A flat lead of three 1.4 mm cores, 4.2 mm wide in all, leaves a servo case through a notch in its end wall. Your part fills the notch and keeps a 20 N tug away from the solder joints.

Take the wall's inner face and the lead's centreline as datum. The wall is 1.2 mm thick. The notch is 6.4 mm wide and closes to 2.7 mm high, centred on the lead, when the two case halves are screwed together. Inside, the circuit board ends 1.05 mm from the wall. Outside, the servo, 40.5 mm long, has to be tilted into a tight frame opening of 41 mm, so anything there should stay low and give way.

The lead gets bent sideways and up and down when robots are built. Indoor use with dust. Make 50,000 a year.

The closing case can do the clamping, so the part is a soft block of TPE, 6.4 mm wide and 3.2 mm high. The notch squeezes it by 0.5 mm, which grips the lead and fills the gap against dust.

The slot for the lead is 4.0 x 1.2 mm, 0.2 under the lead each way. Three pairs of ribs across it stand 0.2 mm proud and bite into the insulation. I estimate a grip of 30 N, still to be tested.

A rim on the inside, 0.9 mm thick and 0.7 mm beyond the notch all round, stops the block from being pulled out and leaves 0.15 mm to the board. The outer shoulders stand out at the sides only, so the part stays 2.7 mm high there. A tapered sleeve 1.5 mm long spreads the lead's bend and yields in the frame. The part is injection moulded, with a slide for the slot; the ribs are soft enough to strip off it.

CAD program (FreeCAD, mm):

```python
"""Strain relief. Lies along x, from the inner face of the end wall. Outside it has shoulders at the sides only, so that it passes a 41 mm frame opening."""

import math
import FreeCAD as App
import Part
from FreeCAD import Vector

LENGTH = 40.5
DRAFT = 0.5  # degrees on the walls, away from the upper seam
TOP_SEAM = 25.4
MID_WALL = 1.4  # wall's inner face, in from the case's full outline; draft on the outside leaves 1.2 of it at the notch
BOARD_T = 0.8
BOARD_Z = 2.5
WIRE_D = 1.4
LEAD_GRIP = 0.2  # the strain relief's slot is this much under the flat lead
LEAD_SLOT_W, LEAD_SLOT_H = 3 * WIRE_D - LEAD_GRIP, WIRE_D - LEAD_GRIP
PINCH_RIBS, PINCH_PITCH, PINCH_W, PINCH_H = 3, 0.8, 0.5, 0.2  # above and below, in that slot; they bite into the insulation
GROMMET_W = 6.4
GROMMET_H = 2.7
GROMMET_SQUEEZE = 0.5
GROMMET_RIM, GROMMET_RIM_T, SLEEVE_L, SLEEVE_TAPER = 0.7, 0.9, 1.5, 4.0
LEAD_Z = BOARD_Z + BOARD_T + WIRE_D / 2
NOTCH_Z = LEAD_Z - GROMMET_H / 2


def lean(height, angle=DRAFT):
    return height * math.tan(math.radians(angle))


GROMMET_X0, GROMMET_X1 = LENGTH / 2 - MID_WALL, LENGTH / 2 - lean(TOP_SEAM - NOTCH_Z - GROMMET_H)


def rounded_rectangle(x, width, height, radius):
    """Wire across the x axis, width along y and height along z."""
    arcs = []
    for side_y, side_z, start in ((1, 1, 0), (-1, 1, 90), (-1, -1, 180), (1, -1, 270)):
        y, z = side_y * (width / 2 - radius), side_z * (height / 2 - radius)
        angles = [math.radians(start + a) for a in (0, 45, 90)]
        arcs.append([Vector(x, y + radius * math.cos(a), z + radius * math.sin(a)) for a in angles])
    edges = []
    for i, points in enumerate(arcs):
        edges.append(Part.Arc(*points).toShape())
        edges.append(Part.LineSegment(points[2], arcs[(i + 1) % 4][0]).toShape())
    return Part.Wire(edges)


def lead_slot(length):
    """Room for the flat lead between its pinch ribs, from the strain relief's inner end."""
    x, y, z = -GROMMET_RIM_T, (LEAD_SLOT_W - LEAD_SLOT_H) / 2, LEAD_SLOT_H / 2
    profile = Part.Wire([
        Part.LineSegment(Vector(x, -y, -z), Vector(x, y, -z)).toShape(),
        Part.Arc(Vector(x, y, -z), Vector(x, y + z, 0), Vector(x, y, z)).toShape(),
        Part.LineSegment(Vector(x, y, z), Vector(x, -y, z)).toShape(),
        Part.Arc(Vector(x, -y, z), Vector(x, -y - z, 0), Vector(x, -y, -z)).toShape(),
    ])
    slot = Part.Face(profile).extrude(Vector(length, 0, 0))
    rib_z = (LEAD_SLOT_H + PINCH_W - 2 * PINCH_H) / 2
    ribs = []
    for i in range(PINCH_RIBS):
        rib_x = (GROMMET_X1 - GROMMET_X0) / 2 + (i - (PINCH_RIBS - 1) / 2) * PINCH_PITCH
        for side in (-1, 1):
            ribs.append(Part.makeCylinder(PINCH_W / 2, 2 * LEAD_SLOT_W, Vector(rib_x, -LEAD_SLOT_W, side * rib_z), Vector(0, 1, 0)))
    return slot.cut(ribs)


wall = GROMMET_X1 - GROMMET_X0
body_h = GROMMET_H + GROMMET_SQUEEZE
body = Part.makeBox(wall, GROMMET_W, body_h, Vector(0, -GROMMET_W / 2, -body_h / 2))

inner_rim = Part.Face(
    rounded_rectangle(-GROMMET_RIM_T, GROMMET_W + 2 * GROMMET_RIM, GROMMET_H + 2 * GROMMET_RIM, GROMMET_RIM)
).extrude(Vector(GROMMET_RIM_T, 0, 0))

shoulders = Part.Face(
    rounded_rectangle(wall, GROMMET_W + 2 * GROMMET_RIM, GROMMET_H, GROMMET_RIM)
).extrude(Vector(GROMMET_RIM_T, 0, 0))

sleeve_x = wall + GROMMET_RIM_T
inset = lean(SLEEVE_L, SLEEVE_TAPER)
sleeve = Part.makeLoft([
    rounded_rectangle(sleeve_x, GROMMET_W, GROMMET_H, GROMMET_H / 3),
    rounded_rectangle(sleeve_x + SLEEVE_L, GROMMET_W - 2 * inset, GROMMET_H - 2 * inset, GROMMET_H / 3 - inset),
], True, True)

relief = body.multiFuse([inner_rim, shoulders, sleeve]).removeSplitter()
relief = relief.cut(lead_slot(wall + 2 * GROMMET_RIM_T + SLEEVE_L)).removeSplitter()

result = relief
Part.show(result)
```
